A ring-shaped cable tray of 1.9 mm sheet sits 45 mm above the cast-iron foot of an industrial robot, and four of these parts, 90° apart on a 380 mm radius, carry it. Under each there is an M8 thread in the foot, good for 18 mm of depth; above, the tray has a 9 mm hole, and an M8 × 16 screw on a 0.8 mm serrated washer lets fitters take it off. The tray weighs about 11 kg, its wall rises 195 mm above the posts, someone may lean on it sideways with 400 N, the hall is dry, and 1,200 parts are needed a year.

The part is a spacer that screws in below and takes a screw above, so it is turned from S235 bar in one piece, with no loose stud to lose.

- The body is 45 mm long, which sets the tray's height, and 22 mm across. That leaves 7 mm of steel round the upper M8 thread.
- The stud is M8 and 16 mm long, inside the foot's 18 mm. A neck of 6.2 mm, 2.65 mm wide, lets the thread run out, so that the shoulder sits flat on the foot.
- The upper thread is 18 mm deep. The tray screw enters it by 16 − 1.9 − 0.8 = 13.3 mm, so it never bottoms.

A sideways push of 100 N a post, 45 mm up, tries to tip it over the edge of its shoulder. That pulls the neck with about 430 N. If the push lands on the tray's lip, 195 mm higher, it also lifts the tray off the post on that side, with up to 400 × 195 / 760 = 103 N, as opposite posts stand 760 mm apart. Together that is about 530 N, or 18 MPa on the neck's 30 mm².

A body that is round all over has nothing for a spanner to grip: it can't be tightened properly in the foot, and it may unscrew along with the tray screw. So the post has two milled flats, 19 mm across, from 5 to 15 mm above the shoulder, which is below the upper thread's hole. Each is 1.5 mm deep and 11 mm wide, as wide as a side of a 19 mm hexagon. An open spanner tightens the post there, and holds it while the tray screw is turned.

The part in build123d (millimetres):

```python
"""Tray post."""

import math
from typing import NamedTuple
from build123d import *

PITCH = {3: 0.5, 4: 0.7, 5: 0.8, 6: 1, 8: 1.25, 10: 1.5, 12: 1.75, 16: 2, 20: 2.5, 24: 3}
TAP_DRILL = {3: 2.5, 4: 3.3, 5: 4.2, 6: 5, 8: 6.8, 10: 8.5, 12: 10.2, 16: 14, 20: 17.5, 24: 21}
LEAD = 0.6  # lead-in chamfer
RIM_BREAK, RIM_TIP = 1, 2  # the chamfer between a milled face and the cast skin, and the depth of the tool's tip beside it
REAMING = 0.2  # what a small reamer takes, on the diameter
BASE_FOOT = 40
TRAY_Z = 85
POST_D = 22
UP = (Align.CENTER, Align.CENTER, Align.MIN)
WAYS = {"+X": (1, 0, 0), "-X": (-1, 0, 0), "+Y": (0, 1, 0), "-Y": (0, -1, 0), "+Z": (0, 0, 1), "-Z": (0, 0, -1)}
CENTRE = ((0, 0),)


def spot(way, level, point=(0, 0)):
    """A place whose z looks along way, at that level; point gives the two other coordinates in the order x, y, z."""
    k = "XYZ".index(way[1])
    origin = [*point[:k], level, *point[k:]]
    return Plane(tuple(origin), (0, 1, 0) if way[1] == "X" else (1, 0, 0), WAYS[way]).location


def at(way, level, points=CENTRE):
    return [spot(way, level, p) for p in points]


def outline(points, radius=0, plane=Plane.XY):
    """A polygon; radius rounds all its corners, or is a list with one radius a corner."""
    radii = radius if isinstance(radius, (list, tuple)) else [radius] * len(points)
    if sum(a[0] * b[1] - a[1] * b[0] for a, b in zip(points, [*points[1:], points[0]])) < 0:
        points, radii = points[::-1], radii[::-1]
    with BuildSketch(plane) as sketch:
        Polygon(*points, align=None)
        for point, r in zip(points, radii):
            if r:
                fillet(sketch.vertices().sort_by_distance((*point, 0))[0], r)
    return sketch.sketch


def half_section(points, radius=0):
    """(radius, z) points of a round piece."""
    return outline(points, radius, Plane.XZ)


def round_body(way, points, centre=(0, 0), radius=0):
    """A body of revolution about an axis through centre; points are (radius, coordinate along that axis)."""
    with BuildPart() as body:
        revolve(half_section(points, radius), Axis.Z)
    return spot("+" + way, 0, centre) * body.part


def steps(start, outside, inside=()):
    """The half section of a turned piece: (diameter, z where it ends) outside and inside, from z = start, with every edge chamfered."""

    def line(rows):
        ends = [start, *(z for _, z in rows)]
        return [(d / 2, z) for (d, _), a, b in zip(rows, ends, ends[1:]) for z in (a, b)]

    sharp = line(outside) + line(inside or [(0, outside[-1][1])])[::-1]
    points = []
    for a, b, c in zip([sharp[-1], *sharp], sharp, [*sharp[1:], sharp[0]]):
        before, after = math.dist(a, b), math.dist(b, c)
        if b[0] and (b[0] - a[0]) * (c[1] - b[1]) > (b[1] - a[1]) * (c[0] - b[0]):
            legs = [(p, far) for p, far in ((a, before), (c, after)) if far > 0.8]  # a very low shoulder becomes a cone
            size = min([LEAD, *(0.45 * far for _, far in legs)])
            points += [(b[0] + (p[0] - b[0]) * size / far, b[1] + (p[1] - b[1]) * size / far) for p, far in legs] or [b]
        else:
            points.append(b)
    return half_section(points)


class Holes(NamedTuple):
    """Holes that are drilled from the face at level, which looks along way. kind: through, open (through, with both mouths countersunk), ream, dowel (reamed blind), tap (blind) or tap through; d is a thread's size."""

    what: str
    way: str
    level: float
    points: list
    d: float
    depth: float
    kind: str = "through"
    pitch: float = 0  # if it is a fine one


class Seat(NamedTuple):
    """A round face or bore that is milled down to level from the side way. A fit has a finished wall and a lead-in at its mouth, depth over the level."""

    what: str
    way: str
    level: float
    points: list
    d: float
    depth: float
    fit: bool = False


class Flat(NamedTuple):
    """A face that is milled right across; with a corner radius, a closed pocket."""

    what: str
    way: str
    level: float
    point: tuple
    size: tuple
    depth: float
    radius: float = 0


class Slot(NamedTuple):
    """A slot of width d that is milled from the face at level; its length lies at angle."""

    what: str
    way: str
    level: float
    points: list
    d: float
    depth: float
    length: float
    angle: float


class Rim(NamedTuple):
    """The edge of a milled face at level, which is chamfered: round a boss of diameter d, or else straight from the point to end, with the metal on its right."""

    what: str
    way: str
    level: float
    points: list
    d: float = 0
    end: tuple = ()


class Spigot(NamedTuple):
    """A joint face at level, round a pilot of diameter d."""

    what: str
    way: str
    level: float
    points: list
    d: float
    depth: float
    outside: float


class Back(NamedTuple):
    """The back of a flange, which a side cutter faces in to diameter d, from the side way; it goes span degrees to each hand."""

    what: str
    way: str
    level: float
    points: list
    d: float
    depth: float
    cutter: float
    span: float = 180


def beside_rim(rim):
    """The ends of the chamfer's deepest line, seen from the start of a straight rim."""
    run = (places(rim)[0].inverse() * spot(rim.way, rim.level, rim.end)).position
    left = Vector(-run.Y, run.X).normalized() * (RIM_TIP - RIM_BREAK)
    return left, left + run


def cutter(feature):
    """The room that one feature takes out, about its own z."""
    with BuildPart() as room:
        if isinstance(feature, Spigot):
            r, h = feature.d / 2, feature.depth
            revolve(half_section([(r, 0), (feature.outside / 2, 0), (feature.outside / 2, h + 9), (r - LEAD, h + 9), (r - LEAD, h), (r, h - LEAD)]), Axis.Z)
        elif isinstance(feature, Back):
            with BuildSketch():
                if feature.span < 180:
                    SlotArc(CenterArc((0, 0), (feature.d + feature.cutter) / 2, -feature.span, 2 * feature.span), feature.cutter)
                else:
                    Circle(feature.d / 2 + feature.cutter)
                    Circle(feature.d / 2, mode=Mode.SUBTRACT)
            extrude(amount=feature.depth, dir=(0, 0, -1))
        elif isinstance(feature, Flat):
            Box(*feature.size, feature.depth, align=UP)
            if feature.radius:
                fillet(room.edges().filter_by(Axis.Z), feature.radius)
        elif isinstance(feature, Slot):
            with BuildSketch():
                SlotOverall(feature.length, feature.d, rotation=feature.angle)
            extrude(amount=-feature.depth)
        elif isinstance(feature, Rim) and feature.d:
            r = feature.d / 2 + RIM_TIP - RIM_BREAK
            revolve(half_section([(r, -RIM_TIP), (r + 2 * RIM_TIP, RIM_TIP), (r - 2 * RIM_TIP, RIM_TIP)]), Axis.Z)
        elif isinstance(feature, Rim):
            start, end = beside_rim(feature)
            with BuildSketch(Plane.XY.offset(RIM_TIP)):
                SlotCenterPoint((start + end) / 2, end, 4 * RIM_TIP)
            extrude(amount=0.1 - 2 * RIM_TIP, taper=45)
        elif isinstance(feature, Seat):
            r, h = feature.d / 2, feature.depth
            wall = [(r, h - LEAD), (r + LEAD, h), (r + LEAD, h + 1), (0, h + 1)] if feature.fit else [(r, h), (0, h)]
            revolve(half_section([(0, 0), (r, 0), *wall]), Axis.Z)
        elif feature.kind in ("tap", "dowel"):
            drill, more = (TAP_DRILL[feature.d], 3 * PITCH[feature.d]) if feature.kind == "tap" else (round(feature.d - REAMING, 1), 0.6)
            r, core, end = feature.d / 2, drill / 2, feature.depth + more
            revolve(half_section([(0, 0), (r, 0), (r, -feature.depth), (core, -feature.depth), (core, -end), (0, -end - 0.6 * core)]), Axis.Z)
        elif feature.kind == "open":
            r, h = feature.d / 2, feature.depth
            revolve(half_section([(0, 1), (r + RIM_BREAK + 1, 1), (r, -RIM_BREAK), (r, RIM_BREAK - h), (r + RIM_BREAK + 1, -h - 1), (0, -h - 1)]), Axis.Z)
        else:
            Cylinder(feature.d / 2, feature.depth, align=(Align.CENTER, Align.CENTER, Align.MAX))
    return room.part


def places(feature):
    return at(feature.way, feature.level, [feature.point] if isinstance(feature, Flat) else feature.points)


def machine(features, frame=Location()):
    """Takes the features out of the part that is being built, in their order; slanted ones are given in a frame of their own."""
    for feature in features:
        room = cutter(feature)
        with Locations(*(frame * place for place in places(feature))):
            add(room, mode=Mode.SUBTRACT)


def turned(section, features=(), rooms=()):
    with BuildPart() as piece:
        revolve(section, Axis.Z)
        machine(features)
        for room in rooms:
            add(room, mode=Mode.SUBTRACT)
    return piece.part


POST_H, POST_STUD, POST_TAP = TRAY_Z - BASE_FOOT, 16, 18
POST_SECTION, POST_RELIEF = steps(-POST_STUD, [(8, 0), (POST_D, POST_H)]), (6.2, 2.65)  # with an M8 stud
POST_FLATS = (19, 5, 15)  # for a spanner: the size across them, and their ends above the shoulder

neck, width = POST_RELIEF
relief = round_body("Z", [(neck / 2, -width), (POST_D / 2, -width), (POST_D / 2, 0), (neck / 2, 0)])

across, low, high = POST_FLATS
flats = [Flat("flat for a spanner", way, hand * across / 2, (0, (low + high) / 2), (POST_D, high - low), POST_D - across) for way, hand in (("+X", 1), ("-X", -1))]

result = turned(POST_SECTION, [*flats, Holes("tray", "+Z", POST_H, CENTRE, 8, POST_TAP, "tap")], [relief])
```
